Three wires run beneath a motor's steel side plate, close above the floor of a housing. Clips along the plate keep them from sagging or straying into a moving coil.

Datum: the lower outer edge of the plate. x is positive outward, z up.

- Plate: underside flat and nickel plated, from x = -5.5 to 0; no holes allowed in it
- Wires, side by side: two silicone leads of 2.4 mm at x = -1.7 and -4.2, and a pair of 1.2 mm at x = -6.1, bonded along the inner lead
- Housing floor at z = -4; cover at x = 0.5
- Moving coil inside x = -8.5
- The leads must not creep along; they can be squeezed lightly
- Wires are laid in after the clip is in place
- Three in each motor, so 600 a year

There are only 4 mm between plate and floor, and the leads take 2.4 mm. A thin spring strip fits where a moulded clip would not.

A strip of stainless steel, 6 mm wide and 0.46 mm thick, is cut and curled into a U lying on its side. The inner radius is 1.1 mm, so the opening is 2.2 mm and pinches a 2.4 mm lead by 0.2 mm. The whole clip is 3.1 mm high and stays 0.9 mm off the floor.

The upper leg is glued flat under the plate, since holes are ruled out. The mouth faces the motor, so the closed bend lies outside and keeps the leads off the cover. Both legs are 5.2 mm long. They reach to x = -6.9, just past the thin pair, and stop 1.6 mm short of the coil. The pair is too thin to be pinched; its bond to the inner lead keeps it from slipping out of the mouth.

Tumbling takes the cut edges off, which would otherwise nick the silicone.

CAD program (FreeCAD, mm):

```python
"""Lead clip.

The origin is the centre of the bend, at x = -1.7 and z = -1.56 from the plate's lower outer edge; x points outward and z up.
"""

import FreeCAD as App
import Part
from FreeCAD import Vector

CLIP_T, CLIP_W, CLIP_R, CLIP_LEG = 0.46, 6, 1.1, 5.2  # a clip pinches the leads by 0.2
back = CLIP_LEG
width = CLIP_W

outer = CLIP_R + CLIP_T
y = -width / 2


def line(x1, z1, x2, z2):
    return Part.LineSegment(Vector(x1, y, z1), Vector(x2, y, z2)).toShape()


def bend(r):
    return Part.Arc(Vector(0, y, r), Vector(r, y, 0), Vector(0, y, -r)).toShape()


profile = Part.Wire([
    line(-back, outer, 0, outer),
    bend(outer),
    line(0, -outer, -CLIP_LEG, -outer),
    line(-CLIP_LEG, -outer, -CLIP_LEG, -CLIP_R),
    line(-CLIP_LEG, -CLIP_R, 0, -CLIP_R),
    bend(CLIP_R),
    line(0, CLIP_R, -back, CLIP_R),
    line(-back, CLIP_R, -back, outer),
])
strip = Part.Face(profile).extrude(Vector(0, width, 0))

result = strip
Part.show(result)
```
